The motor of a small servo drives this wheel directly, so it is the fastest wheel in the box: about 4,000 rpm, 0.077 N·m at stall, greased.

Take its underside as z = 0. The motor pinion has 10 teeth, module 0.3, shift +0.4, stands 8.25 mm away and spans z = -0.8 to 1.2; the ratio is to be 4.5:1. The wheel is fixed on a steel pinion with a toothed spigot, 3.8 mm diameter and 1.0 long (12 teeth, module 0.3, shift +0.5).

Space is tight. A plastic floor lies at z = -0.3; in it, round the axis, sits a brass bush whose flange, 4.8 mm across with its top at z = -0.05, carries the wheel and its pinion endwise. A ball bearing and another wheel's teeth begin at z = 1.5, and fixed plastic stands 7.15 mm from the axis. Moving parts that cross should stay 0.5 apart. The gear centres are moulded, so they will vary slightly. We build 10,000 servos a year, with one wheel in each.

Between the floor and the parts overhead there is 1.8 mm, and 0.5 must stay free above. A 1.0 mm face leaves that, with 0.3 below it (0.05 over the bush's flange, on which it runs), and equals the spigot's length.

The ratio gives 45 teeth. With a shift of -0.4 against the pinion's +0.4, the centres stay at 55 × 0.3 / 2 = 8.25, and the tips reach a radius of 6.93, 0.22 short of the fixed plastic. Each tooth is thinned by 0.045 so the mesh can't bind when the centres come out close.

The motor pinion pushes with only about 13 N, so there is no need to harden: 42CrMo4 is hobbed as delivered, and a disc this thin stays flat.

The hole is broached to the pinion's tooth form and is 0.02 tight on the tips. A 3.3 mm pilot clears the fillets at the spigot's tooth roots. In a 1 mm disc a round press fit would have little grip; here teeth carry the torque.

The part in FreeCAD (millimetres):

```python
"""First wheel."""

import math
import FreeCAD as App
import Part
from FreeCAD import Vector

PRESS = 0.02
PRESSURE_ANGLE, BACKLASH = 20, 0.015
FAST_BACKLASH = 0.045
# module, teeth, shift, backlash
WHEEL_1 = (0.3, 45, -0.4, FAST_BACKLASH)
PINION_1 = (0.3, 12, 0.5, BACKLASH)
FACE_1 = 1
# d, pilot
SPIGOT_1 = (3.8, 3.3)


def polar(r, angle):
    return Vector(r * math.cos(math.radians(angle)), r * math.sin(math.radians(angle)), 0)


def gear_outline(gear):
    """Involute teeth, the first one on +x."""
    module, teeth, shift, backlash = gear
    alpha = math.radians(PRESSURE_ANGLE)
    pitch = module * teeth / 2
    base, root = pitch * math.cos(alpha), pitch + module * (shift - 1.25)
    tip = module * (teeth + 2 + 2 * shift) / 2
    thickness = module * (math.pi / 2 + 2 * shift * math.tan(alpha)) - backlash

    def flank(r, side, turn):
        roll = math.acos(min(base / r, 1))
        half = thickness / (2 * pitch) + math.tan(alpha) - alpha - math.tan(roll) + roll
        return polar(r, turn + side * math.degrees(half))

    foot = max(base, root)
    middle = 0.6 * foot + 0.4 * tip
    step = 360 / teeth
    edges = []
    for i in range(teeth):
        turn = i * step
        edges += [
            Part.LineSegment(flank(root, -1, turn), flank(foot, -1, turn)).toShape(),
            Part.Arc(flank(foot, -1, turn), flank(middle, -1, turn), flank(tip, -1, turn)).toShape(),
            Part.Arc(flank(tip, -1, turn), polar(tip, turn), flank(tip, 1, turn)).toShape(),
            Part.Arc(flank(tip, 1, turn), flank(middle, 1, turn), flank(foot, 1, turn)).toShape(),
            Part.LineSegment(flank(foot, 1, turn), flank(root, 1, turn)).toShape(),
            Part.Arc(flank(root, 1, turn), polar(root, turn + step / 2), flank(root, -1, turn + step)).toShape(),
        ]
    return Part.Face(Part.Wire(edges))


def spigot_hole(pinion, spigot, depth):
    """The broached hole of a wheel: its pinion's shortened teeth, tight on their tips."""
    d, pilot = spigot
    teeth = pinion[1]
    # the cylinder's seam lies in a gap between two teeth
    tips = Part.makeCylinder((d - PRESS) / 2, depth).rotated(Vector(0, 0, 0), Vector(0, 0, 1), 180 / teeth)
    hole = gear_outline(pinion).extrude(Vector(0, 0, depth)).common(tips)
    return hole.fuse(Part.makeCylinder(pilot / 2, depth)).removeSplitter()


gear = WHEEL_1
face = FACE_1
mate = PINION_1
spigot = SPIGOT_1

wheel = gear_outline(gear).extrude(Vector(0, 0, face))

result = wheel.cut(spigot_hole(mate, spigot, face))
Part.show(result)
```
